This is the back of a one-sided wheel fork on a steered robot: it hangs under a vertical spindle and passes down the inboard side of a tyre 64 mm wide, whose top is 31 mm below the spindle's flange. From the spindle's axis and the flange's lower face, it meets a 58 mm flange with a 22 mm spigot, six M6 threads on a 44 mm circle and a 5 mm dowel at 22 mm radius, straight outboard and midway between two of the threads; two steel side plates, 72 mm apart inside, run along its edges from 18 mm outboard to 89 mm inboard and carry the axle's clamp. A cable clip's M4 screw comes from the tyre's side 71 mm inboard, 67 down and 14 aside, the wheel brings 478 N upward and 127 N sideways at the floor 285 mm down, stones and spray hit it, and the run is 160 a year.

The part links a level flange to a steep leg, and it is welded, so I laser-cut 4.76 mm S235 and bend it twice, by about 40° and 36°. A milled block would waste most of its metal. The strip is 72 mm wide and fits between the side plates.

At the flange's edge the moment is 478 N × 29 mm + 127 N × 285 mm = 50 N·m. The web alone, with a modulus of 272 mm³, would see about 184 MPa. The side plates welded to its edges are deeper and take most of that.

The spigot passes a 22.3 mm hole, and a reamed 5.02 mm hole for the dowel sets the wheel's direction. The M6 screws pass 6.6 mm holes from below. The clip's thread is tapped in the leg.

The outboard corners are rounded by 12 mm, which pulls them back to where the side plates end. Paint stays off the clamped faces.

CAD program (build123d, mm):

```python
"""Fork web. x counts outboard from the spindle's axis; z = 0 is the floor, so the flange's lower face lies at z = 285."""

import math
from build123d import *

STRIP = 0.38
FINE = 1.21
THIN = 1.9
MEDIUM = 2.28
PLATE = 4.76
CLEAR = {2: 2.4, 3: 3.4, 4: 4.5, 5: 5.5, 6: 6.6, 8: 9}
DOWEL_FREE = 5.02
BEND_R = {STRIP: 2, FINE: 1.5, THIN: 2.5, MEDIUM: 2.5, PLATE: 7.2}
SPINDLE_PCD = 44
FORK_TOP = 285
FORK_GAP = 72
CHEEK_TIP = 18  # the side plates' outboard end: with the wheel pushed fully up, the fork must turn clear of the robot's body shell
WEB = [(30, FORK_TOP), (-36, FORK_TOP), (-65, 261), (-86, 178)]
COUPLING_L = 27
COUPLING_AT = 57
CLIP_REACH = 14


def bent_section(line, thickness, plane):
    """The section of a bent sheet whose metal lies to the left of the line."""
    at = [Vector(*p) for p in line]
    ways = [(b - a).normalized() for a, b in zip(at, at[1:])]
    lefts = [Vector(-w.Y, w.X) for w in ways]
    back = [p + (a + b) * (thickness / (1 + a.dot(b))) for p, a, b in zip(at, [lefts[0], *lefts], [*lefts, lefts[-1]])]
    with BuildSketch(plane) as section:
        Polygon(*at, *reversed(back), align=None)
        for k in range(1, len(at) - 1):
            inner, outer = (back[k], at[k]) if ways[k - 1].cross(ways[k]).Z > 0 else (at[k], back[k])
            fillet(section.vertices().sort_by_distance(inner)[0], BEND_R[thickness])
            fillet(section.vertices().sort_by_distance(outer)[0], BEND_R[thickness] + thickness)
    return section.sketch


def polar(r, degrees):
    return r * math.cos(math.radians(degrees)), r * math.sin(math.radians(degrees))


def ring_of(pcd, count, start=0):
    return [polar(pcd / 2, start + 360 * k / count) for k in range(count)]


def top(z, spots=((0, 0),)):
    return [Pos(x, y, z) for x, y in spots]


SPINDLE_RING = ring_of(SPINDLE_PCD, 6, 30)
SPINDLE_SPIGOT = 22
FORK_PIN = (SPINDLE_PCD / 2, 0)
WEB_DOWN = Vector(WEB[3][0] - WEB[2][0], 0, WEB[3][1] - WEB[2][1]).normalized()
WEB_FACE = Plane((WEB[2][0], 0, WEB[2][1]), x_dir=WEB_DOWN, z_dir=WEB_DOWN.cross(Vector(0, 1, 0))).offset(PLATE)  # its lower leg, seen from the wheel
CLIP_AT = COUPLING_AT - COUPLING_L / 2
CLIP_HOLE = WEB_FACE.location * Pos(CLIP_AT, CLIP_REACH)

with BuildPart() as web:
    extrude(bent_section(WEB, PLATE, Plane.XZ), FORK_GAP / 2, both=True)
    fillet(web.edges().filter_by(Axis.Z).group_by(Axis.X)[-1], WEB[0][0] - CHEEK_TIP)
    with Locations((0, 0, FORK_TOP)):
        Hole(SPINDLE_SPIGOT / 2 + 0.15, PLATE)
    with Locations(*top(FORK_TOP, SPINDLE_RING)):
        Hole(CLEAR[6] / 2, PLATE)
    with Locations(*top(FORK_TOP, [FORK_PIN])):
        Hole(DOWEL_FREE / 2, PLATE)
    with Locations(CLIP_HOLE):
        Hole(2, PLATE)

result = web.part
```
